- Right half of the skin on a wasp's abdomen that lifts 17° about the waist, ten times a minute.
- Datum: the waist axis. The floor lies 800 mm below it.
- A steel cage fills the inside. Its middle line starts level, 80 mm behind the datum, and droops on a 1250 mm radius.
- Rings of 6 mm rod stand at 7, 16, 25, 34, 43 and 51° along this arc, with radii of 157, 215, 225, 208, 168 and 122 mm to the rod's centre. A 5 mm rod runs along their outside on the right flank, and others along back and belly.
- A 25 mm square tube enters at the front.
- A flexible cover, flange 115 to 145 mm across, is bonded to the front face, 118 mm behind the datum.
- The left half meets it on the centre plane.
- A 200 N hand may lean on it. Water must not collect inside. 20 a year.

The cage is already in place, so the skin must close round it from the sides; hence a half shell with its parting on the centre plane. Foam moulded to shape and coated with silicone is soft to lean on and light on the lifting drive.

The wall is nominally 20 mm. The inner face lies about 7 mm outside the rings' centres, so the stringers, which reach 8 mm, press about 1 mm into the foam and give the glue contact.

The outside swells to 254 mm radius at 22° and then tapers. It is stepped into overlapping plates. Each tucks 7 mm under the one before, which leaves 13 mm of foam at the thinnest.

The front face has a 60 mm opening for the square tube and enough land for the cover. A sting 140 mm long points down near the end and clears the floor by about 25 mm. Half of an 8 mm drain sits at the lowest part of the hollow.

CAD program (CadQuery, mm):

```python
"""Right abdomen.

The origin lies on the floor, 570 mm ahead of the waist axis and 800 mm below it; x points to the wasp's left, y to its tail, z up.
"""

import cadquery as cq
from math import cos, hypot, radians, sin

X, Y, Z = cq.Vector(1, 0, 0), cq.Vector(0, 1, 0), cq.Vector(0, 0, 1)
WAIST = cq.Vector(0, 570, 800)
WAIST_FACES = (636, 688)
TAIL_HOLE = 30
DRAIN_D = 8
TAIL_START, TAIL_ARC_R, TAIL_WALL = 650, 1250, 20
TAIL_ROWS = [(0, 68), (1.6, 74), (3.2, 124), (7, 186), (14, 236), (22, 254), (31, 243), (40, 210), (49, 162), (56, 116), (61, 78), (63, 44)]
TAIL_ROOM = (3.6, 59)  # where it is hollow
TAIL_SEAMS, TAIL_STEP = (14, 24, 33, 42, 50, 56), 7  # each plate overlaps the next
STING_X, STING_AT, STING_D, STING_L = 40, 60.5, 40, 140
TIP_D = 6


def blend(keys, rows, key):
    """The row at key, on curves that pass through the given rows and never overshoot them."""
    rates = [[(v - u) / (kb - ka) for u, v in zip(a, b)] for a, b, ka, kb in zip(rows, rows[1:], keys, keys[1:])]
    slopes = [rates[0], *([2 * p * q / (p + q) if p * q > 0 else 0 for p, q in zip(a, b)] for a, b in zip(rates, rates[1:])), rates[-1]]
    k = max(i for i in range(len(rates)) if i == 0 or keys[i] <= key)
    h = keys[k + 1] - keys[k]
    t = (key - keys[k]) / h
    return [(1 + 2 * t) * (1 - t) ** 2 * a + t * (1 - t) ** 2 * h * p + t * t * (3 - 2 * t) * b + t * t * (t - 1) * h * q for a, b, p, q in zip(rows[k], rows[k + 1], slopes[k], slopes[k + 1])]


def read_off(rows, key):
    return blend([r[0] for r in rows], rows, key)[1]


def thorn(root, length, d):
    """The sting: a cone that swells a little, pointing down."""
    return (
        cq.Workplane(cq.Plane(root, xDir=X, normal=Y))
        .moveTo(d / 2, 0)
        .spline([(0.4 * d, 0.4 * length), (0.28 * d, 0.7 * length), (TIP_D / 2, length)], includeCurrent=True)
        .lineTo(0, length)
        .lineTo(0, 0)
        .close()
        .revolve(360, (0, 0), (0, 1))
    )


def tail_plane(angle):
    """Square to the abdomen's middle line, so many degrees along its arc; its y axis points to the back."""
    a = radians(angle)
    return cq.Plane((0, TAIL_START + TAIL_ARC_R * sin(a), WAIST.z - TAIL_ARC_R * (1 - cos(a))), xDir=(-1, 0, 0), normal=(0, cos(a), -sin(a)))


def tail_loft(start, end, count, radius):
    angles = [start + (end - start) * k / (count - 1) for k in range(count)]
    return cq.Solid.makeLoft([cq.Workplane(tail_plane(a)).circle(radius(a)).val() for a in angles])


def tail_form():
    ends = [TAIL_ROWS[0][0], *TAIL_SEAMS, TAIL_ROWS[-1][0]]
    plates = []
    for a, b in zip(ends, ends[1:]):
        tuck = TAIL_STEP if a else 0
        plates.append(tail_loft(a, b, 8 if a else 19, lambda t: read_off(TAIL_ROWS, t) - tuck * ((b - t) / (b - a)) ** 2))
    form = cq.Workplane(obj=plates[0])
    for plate in plates[1:]:
        form = form.union(plate)
    return form.union(thorn(tail_plane(STING_AT).origin + X * STING_X, STING_L, STING_D))


def tail_room_radius(angle):
    slope = (read_off(TAIL_ROWS, angle + 0.5) - read_off(TAIL_ROWS, angle - 0.5)) / radians(TAIL_ARC_R)
    return read_off(TAIL_ROWS, angle) - TAIL_WALL * hypot(1, slope)


def tail_openings():
    sump = tail_plane(TAIL_ROOM[1] - 0.4).toWorldCoords((0, DRAIN_D - tail_room_radius(TAIL_ROOM[1])))
    return [cq.Solid.makeCylinder(TAIL_HOLE, 200, WAIST, Y), cq.Solid.makeCylinder(DRAIN_D / 2, 120, sump + Z * 10, Z * -1)]


def make_left_abdomen():
    left_side = cq.Workplane(origin=(0, WAIST_FACES[1], 0)).box(400, 1300, 1100, centered=False)
    skin = tail_form().intersect(left_side)
    skin = skin.cut(tail_loft(*TAIL_ROOM, 20, tail_room_radius))
    for opening in tail_openings():
        skin = skin.cut(opening)
    return skin


result = make_left_abdomen().mirror("YZ")
```
